- Fixed half of a bench vise: holds the fixed jaw, guides the slide, takes the screw's pull and turns on a base.
- Datum: swivel axis (x = 0, forward positive) and bench (z = 0).
- Base: top face z = 44, bore 148 mm, flange 15 mm thick. Hold-down strap: two M6 screws at x = ±59.
- Locks at 67 mm each side: M12 bolts, 20 mm nuts seated at z = 58, pads with heels 39.5 mm wide rising to z = 44.
- Slide: 50 mm square, axis z = 94, play 0.1 to 0.3 mm, travel 134 mm.
- Main nut: 58 mm square flange seated at x = -114; two 5 mm pins from the sides at x = -101.
- Insert 127 x 20 x 13 mm: face x = 83, top z = 214, M6 at ±31 mm.
- Pipe jaw 26 x 46 x 16 mm: centre z = 151, back x = 64.5, one M5.
- Loads: 15.7 kN at z = 204; wide open, 23 kN at the mouth. Light hammering on a 60 x 60 mm flat.
- 4,000 a year.

Grey iron, sand cast and parted on the middle plane, gives this shape at low cost; tunnel and foot are cored.

The slide needs a straight passage nearly 200 mm long. I finish only two guides of about 80 mm and core a 53.5 mm chamber between them. One broach cuts both to 50.2 mm, so they lie in line. Ramps at the chamber's ends lead the slide's tail back in.

A chin carries the floor out to x = 83.5, beyond the front face, which lengthens the base that resists tipping.

Above the foot the sides lie 40 mm from the middle, and they widen only at the top to back the 127 mm insert. The insert stands on a milled ledge that takes blows.

The hammering flat, about 75 x 77 mm, has some 16 mm of iron between it and the rear guide. The tail is a milled boss for the nut's flange.

Below, a 147.6 mm spigot centres the body, and a 40 mm keyway takes the pads' heels.

CAD program (build123d, mm):

```python
"""Body."""

from functools import cache
from math import radians, tan
from build123d import *

JAW_W, JAW_TOP, GRIP_X = 127, 214, 83  # GRIP_X: the fixed gripping face
AXIS_Z = 94
DRAFT, STOCK, FLANK, HORN, EDGE_R, BLEND_R, ROOT_R = 2, 2.5, 40, 62, 4, 6, 3
BODY_OUTLINE = [(-66, 20, 0), (78.5, 20, 0), (76, 100, 200), (73, 175, 6), (85, 176, 0), (85, 213.5, 0), (46, 212.5, 34),
                (0, 127, 14), (-107, 125.5, 7), (-111, 93, 100), (-103, 55, 7), (-66, 55, 0)]
BODY_HORN = [(100, 180, 0), (100, 230, 0), (26, 230, 0), (42, 180, 8)]
BODY_GUSSET = [(100, 160, 0), (100, 230, 0), (2, 230, 0), (47, 160, 14)]
FOOT_OUTLINE = [(0, 14, 0), (98, 14, 0), (76, 61, 16), (60, 70, 0), (0, 70, 0)]
FOOT_FLAT, SCOOP_R = 60, 10
CHIN_X, CHIN_ROOT, CHIN_W, CHIN_TOP, CHIN_R = 83.5, 75.5, 56, 70.5, 5
ANVIL_BACK, ANVIL_FRONT, ANVIL_W, ANVIL_Z, ANVIL_ROOT, ANVIL_SLOPE = -91.5, -15, 77, 135, 120, 7.5
PANEL_X, PANEL_Z, PANEL_L, PANEL_H, PANEL_DEEP = -21, 95.5, 102, 42, 2
TAIL_X, TAIL_W, TAIL_R = -114, 60, 11  # a boss, milled as the seat of the nut's flange
TUNNEL = 50.2
TUNNEL_R = 9.5
TUNNEL_CORE, CORE_R = 46, 6  # as cast
CHAMBER, CHAMBER_BACK, CHAMBER_FRONT, CHAMBER_RAMP = 53.5, -30, 0, 6  # cored clear between the guides; it holds grease
KEYWAY_W, SWIVEL_PLAY, SWIVEL_LIFT = 40, 0.4, 0.2
RELIEF_X, RELIEF_Y, RELIEF_R, RELIEF_TOP = 88, 64, 15, 59  # cored in the foot
BASE_H = 44
BASE_R = 96
BORE_R = 74
FLANGE_Z = 29
STRAP_PITCH = 118
INSERT_T = 13
INSERT_H = 20
INSERT_PITCH = 62
LEDGE_BACK = 3.5
SEAM_W, SEAM_DEEP = 6, 0.6
PIPE_Z = 151
SEAT_W = 26.5
SEAT_H = 46.5
SEAT_R = 2.2
BODY_SEAT = 18.5
M6_TAP, M5_TAP = (5, 6, 12, 14), (4.2, 5, 11, 15)  # drill, thread, thread depth, drill depth
PIN_D = 5
PIN_AT = 13
LOCK_Y = 67
LOCK_Z = 58
LOCK_H = 31.5
LOCK_SEAT_D = 22
LOCK_HOLE = 13
INSERT_Z = JAW_TOP - INSERT_H / 2
SPIGOT_Z = FLANGE_Z - SWIVEL_LIFT
SPIGOT_H = BASE_H - SPIGOT_Z
UP, DOWN = (Align.CENTER, Align.CENTER, Align.MIN), (Align.CENTER, Align.CENTER, Align.MAX)


def rounded(corners):
    """A polygon with its own radius at each corner."""
    with BuildSketch() as outline:
        Polygon(*[corner[:2] for corner in corners], align=None)
        for x, y, r in corners:
            if r:
                fillet(outline.vertices().sort_by_distance((x, y, 0))[0], r)
    return outline.sketch


def turned(points):
    """A solid of revolution about z, from (radius, z) points."""
    with BuildPart() as solid:
        with BuildSketch(Plane.XZ):
            Polygon(*points, align=None)
        revolve(axis=Axis.Z)
    return solid.part


def tapped(drill, thread, thread_deep, deep):
    """A blind tapped hole that runs up z from its mouth."""
    return turned([(0, 0), (thread / 2, 0), (thread / 2, thread_deep), (drill / 2, thread_deep), (drill / 2, deep), (0, deep + 0.3 * drill)])


def cheek(outline, horn, gusset):
    """The near half of a jaw casting: a drafted slab, which a gusset widens to the horn behind the insert."""
    with BuildPart() as relief:
        with Locations((0, -FLANK, 0)):
            Box(400, FLANK, 600, align=(Align.CENTER, Align.MAX, Align.CENTER))
        with BuildSketch(Plane.XZ.offset(FLANK)):
            add(rounded(gusset))
        with BuildSketch(Plane.XZ.offset(HORN)):
            add(rounded(horn))
        loft(mode=Mode.SUBTRACT)
        root = relief.faces().sort_by(Axis.Y)[-1].inner_wires()[0].edges()
        fillet(root.filter_by_position(Axis.Z, 0, JAW_TOP).filter_by_position(Axis.X, 0, GRIP_X), BLEND_R)
    with BuildPart() as half:
        with BuildSketch(Plane.XZ):
            add(rounded(outline))
        extrude(amount=HORN + 2, taper=DRAFT)
        add(relief.part, mode=Mode.SUBTRACT)
        fillet(half.edges(Select.NEW), EDGE_R)
    return half.part


def jaw_seats(seat):
    """What is milled and tapped for an insert and a pipe jaw; the gripping face is x = 0, the iron lies toward +x."""
    with BuildPart() as cuts:
        with Locations((0, 0, JAW_TOP - INSERT_H)):
            Box(2 * INSERT_T, 2 * JAW_W, 2 * INSERT_H, align=UP)
        with Locations((0, 0, INSERT_Z)):
            Box(2 * LEDGE_BACK, 2 * JAW_W, 3 * INSERT_H)
            Box(2 * (LEDGE_BACK + SEAM_DEEP), SEAM_W, 3 * INSERT_H)
        with BuildSketch(Plane.YZ.offset(seat)):
            with Locations((0, PIPE_Z)):
                RectangleRounded(SEAT_W, SEAT_H, SEAT_R)
        extrude(amount=-seat)
        with Locations(Plane.YZ.offset(INSERT_T)):
            with Locations((-INSERT_PITCH / 2, INSERT_Z), (INSERT_PITCH / 2, INSERT_Z)):
                add(tapped(*M6_TAP))
        with Locations(Plane.YZ.offset(seat)):
            with Locations((0, PIPE_Z)):
                add(tapped(*M5_TAP))
    return cuts.part


@cache
def body_casting():
    """The outside of the body above its sole, with stock on anvil, ledge and tail."""
    lean = tan(radians(DRAFT))
    with BuildPart() as foot:
        with BuildSketch(Plane.XZ):
            add(rounded(FOOT_OUTLINE))
        revolve(axis=Axis.Z)
        with BuildSketch(Plane.YZ):  # the scoop that the lock nut stands in
            add(rounded([(0.5 - FLANK, FOOT_FLAT + (LOCK_Y - FLANK) * lean, SCOOP_R), (0.5 - FLANK, AXIS_Z, 0), (-2 * LOCK_Y, AXIS_Z, 0),
                         (-2 * LOCK_Y, FOOT_FLAT - LOCK_Y * lean, 0)]))
        extrude(amount=JAW_W, both=True, mode=Mode.SUBTRACT)
        split(bisect_by=Plane.XZ)
    with BuildPart() as anvil:
        with BuildSketch(Plane.XZ):
            Polygon((ANVIL_BACK, ANVIL_ROOT), (ANVIL_FRONT + ANVIL_SLOPE, ANVIL_ROOT), (ANVIL_FRONT, ANVIL_Z + STOCK),
                    (ANVIL_BACK, ANVIL_Z + STOCK), align=None)
        extrude(amount=ANVIL_W / 2, taper=DRAFT)
        fillet(anvil.faces().sort_by(Axis.Y)[0].edges().sort_by(Axis.Z)[1:3], ROOT_R)
    with BuildPart() as chin:  # carries the slide in front of the tunnel
        with BuildSketch(Plane.XZ):
            Polygon((LOCK_Y, BASE_H - 5), (CHIN_X + 1.5, BASE_H - 5), (CHIN_X, CHIN_TOP), (LOCK_Y, CHIN_TOP), align=None)
        extrude(amount=CHIN_W / 2, taper=DRAFT)
        fillet(chin.faces().sort_by(Axis.Y)[0].edges().sort_by(Axis.X)[-1], 2)
        with Locations((CHIN_ROOT, 0, BASE_H - 5)):  # its root lies just inside the front face
            Box(10, CHIN_W / 2 + CHIN_R + 1, CHIN_TOP - BASE_H + CHIN_R + 7, align=(Align.MAX, Align.MAX, Align.MIN))
        fillet(chin.edges(Select.NEW).filter_by_position(Axis.X, CHIN_ROOT, CHIN_ROOT).filter_by_position(Axis.Z, BASE_H, AXIS_Z), CHIN_R)
    with BuildPart() as tail:
        with BuildSketch(Plane.XZ):
            with Locations((TAIL_X - STOCK, AXIS_Z)):
                Rectangle(TAIL_W / 2, TAIL_W, align=(Align.MIN, Align.CENTER))
        extrude(amount=TAIL_W / 2, taper=DRAFT)
        fillet(tail.faces().sort_by(Axis.Y)[0].edges().filter_by(Axis.X), TAIL_R)
    with BuildPart() as casting:
        add(cheek(BODY_OUTLINE, BODY_HORN, BODY_GUSSET))
        add(foot.part)
        fillet(casting.edges(Select.NEW).filter_by(lambda edge: edge.center().Y < -1 and abs(edge.center().X) > FLANK), ROOT_R)
        add(anvil.part)
        fillet(casting.edges(Select.NEW).filter_by(lambda edge: edge.center().Y < -1), ROOT_R)
        add(chin.part)
        add(tail.part)
        split(bisect_by=Plane.XY.offset(BASE_H))
        with BuildSketch(Plane.XZ.offset(FLANK)):  # the sunk side panel
            with Locations((PANEL_X, PANEL_Z)):
                RectangleRounded(PANEL_L, PANEL_H, EDGE_R)
        extrude(amount=-PANEL_DEEP, taper=40, mode=Mode.SUBTRACT)
        mirror(about=Plane.XZ)
    return casting.part


def foot_relief(low):
    """The cored hollow under the tunnel, from the height low up."""
    with BuildPart() as hollow:
        with BuildSketch(Plane.XY.offset(RELIEF_TOP)):
            RectangleRounded(RELIEF_X, RELIEF_Y, RELIEF_R)
        extrude(amount=low - RELIEF_TOP, taper=-DRAFT)
        fillet(hollow.faces().sort_by(Axis.Z)[-1].edges(), BLEND_R)
    return hollow.part


def tunnel_chamber():
    """The cored room between the tunnel's guides. Its ramps lead the slide's tail into the rear one."""
    with BuildPart() as chamber:
        for x, size in ((CHAMBER_BACK - CHAMBER_RAMP, TUNNEL_CORE), (CHAMBER_BACK, CHAMBER), (CHAMBER_FRONT, CHAMBER), (CHAMBER_FRONT + CHAMBER_RAMP, TUNNEL_CORE)):
            half, ridge = size / 2, size / 2 * (1 + tan(radians(DRAFT)))
            with BuildSketch(Plane((x, 0, AXIS_Z), x_dir=(0, 1, 0), z_dir=(1, 0, 0))):
                add(rounded([(0, -ridge, 0), (half, -half, CORE_R), (half, half, CORE_R), (0, ridge, 0), (-half, half, CORE_R), (-half, -half, CORE_R)]))
        loft(ruled=True)
    return chamber.part


with BuildPart() as body:
    add(body_casting())
    with BuildSketch(Plane.XY.offset(BASE_H)):  # spigot, with a keyway for the pads' heels
        Circle(BORE_R - SWIVEL_PLAY / 2)
        Rectangle(KEYWAY_W, 2 * BASE_R, mode=Mode.SUBTRACT)
    extrude(amount=-SPIGOT_H)
    add(foot_relief(0), mode=Mode.SUBTRACT)
    with Locations((-STRAP_PITCH / 2, 0, SPIGOT_Z), (STRAP_PITCH / 2, 0, SPIGOT_Z)):
        add(tapped(*M6_TAP), mode=Mode.SUBTRACT)
    with BuildSketch(Plane.YZ):
        with Locations((0, AXIS_Z)):
            RectangleRounded(TUNNEL, TUNNEL, TUNNEL_R)
    extrude(amount=JAW_W, both=True, mode=Mode.SUBTRACT)
    add(tunnel_chamber(), mode=Mode.SUBTRACT)
    with Locations(((ANVIL_BACK + ANVIL_FRONT) / 2, 0, ANVIL_Z)):
        Box(ANVIL_FRONT - ANVIL_BACK + ANVIL_SLOPE, JAW_W, 2 * STOCK, align=UP, mode=Mode.SUBTRACT)
    split(bisect_by=Plane.YZ.offset(TAIL_X))
    add(Location((GRIP_X, 0, 0), (0, 0, 180)) * jaw_seats(BODY_SEAT), mode=Mode.SUBTRACT)
    with Locations((0, -LOCK_Y, LOCK_Z), (0, LOCK_Y, LOCK_Z)):
        Cylinder(LOCK_SEAT_D / 2, LOCK_H, align=UP, mode=Mode.SUBTRACT)
        Cylinder(LOCK_HOLE / 2, LOCK_Z, align=DOWN, mode=Mode.SUBTRACT)
    with Locations((TAIL_X + PIN_AT, 0, AXIS_Z)):
        Cylinder(PIN_D / 2, JAW_W, rotation=(90, 0, 0), mode=Mode.SUBTRACT)

result = body.part
```
